- Carries a bought power converter on a robot's rear deck. It must lift off by hand, without tools, to uncover a USB socket, and drop back into the same place.
- Datum: top of the deck, midway between two magnets; x across, z up, in mm.
- Deck magnets: 6 in diameter, at x ±7, standing 1 proud of the deck.
- Two matching magnets, 6 in diameter and 3 high, go into this part and must touch the deck's.
- Converter: a board 52.6 x 25, about 15 g, held by double-sided tape. Solder joints stand out up to 1.5 below it; those of its two screw terminals are at x ±22.6, 5 and 10 behind the magnets' line.
- Footprint: no larger than the converter.
- Loads: its own weight, bumps, and the pull of a hand.
- Indoors, up to 30 °C.
- One a year.

The magnets do two jobs here: they hold the tray and they locate it. Each pocket is 6.4 mm across and 4 mm deep, open below. It takes the 3 mm magnet and leaves a 1 mm mouth that drops over the deck's magnet, so the tray can't slide sideways. A 0.4 mm flare helps it find its place. The tray's magnet is loose in its pocket, so it is glued in with epoxy, with the pole down that attracts the deck's magnet; unglued, it would stay behind on the deck.

Above each magnet 0.8 mm of plastic remains, which makes the tray 4.8 mm high. In plan it is 50 x 20.5 mm, a little inside the converter's edges.

The top is hollowed 1.8 mm deep for the solder joints. A round island over each magnet stays at full height, and so does a 2 mm rim in front and behind, as far as x ±12. The tape sticks to those.

A rim all round would be in the way of the screw terminals' joints: the two that are 10 mm behind the magnets' line would stand right on it, and hold the board up to 1.5 mm off the tray. So beyond x ±12 the hollow runs out to the tray's edges, and even the longest joints stay 0.3 mm clear of its floor.

Loads are small and the air is cool, so PLA is enough. Filament printing suits a single piece, and the tray prints on its flat underside.

CAD program (CadQuery, mm):

```python
"""Converter tray."""

import cadquery as cq

SIDES = (1, -1)  # left, right
PLAY = 0.2  # all round a magnet
LEAD_IN = 0.4
DECK_T = 4
DECK_TOP = 47
DECK_LOW = DECK_TOP - DECK_T
TRAY = (50, 20.5, 4.8)
TRAY_RIM = 2
TRAY_RECESS = 1.8
RIM_X = 12  # the rim ends there, clear of the screw terminals' joints
CATCH_X, CATCH_D, DECK_MAGNET_H, TRAY_MAGNET_H = 7, 6, 5, 3
DECK_MAGNET_TOP = DECK_LOW + DECK_MAGNET_H


def both(x, y):
    return [(side * x, y) for side in SIDES]


recess = (  # room for the solder joints
    cq.Workplane("XY", origin=(0, 0, TRAY[2] - TRAY_RECESS))
    .rect(TRAY[0] - 2 * TRAY_RIM, TRAY[1] - 2 * TRAY_RIM)
    .extrude(TRAY_RECESS)
    .pushPoints(both(RIM_X + TRAY[0] / 2, 0))  # past the rim's ends, out over the edges
    .rect(TRAY[0], 2 * TRAY[1])
    .extrude(TRAY_RECESS)
    .pushPoints(both(CATCH_X, 0))
    .circle(CATCH_D / 2 + TRAY_RIM)
    .cutBlind(TRAY_RECESS)
)

tray = (
    cq.Workplane("XY")
    .box(*TRAY, centered=(True, True, False))
    .edges("|Z")
    .fillet(1)
    .cut(recess)
    # each pocket holds a magnet, and its mouth fits over the deck's
    .pushPoints(both(CATCH_X, 0))
    .circle(CATCH_D / 2 + PLAY)
    .cutBlind(DECK_MAGNET_TOP + TRAY_MAGNET_H - DECK_TOP)
    .faces("<Z")
    .edges(cq.selectors.RadiusNthSelector(-1))
    .chamfer(LEAD_IN)
)

result = tray
```
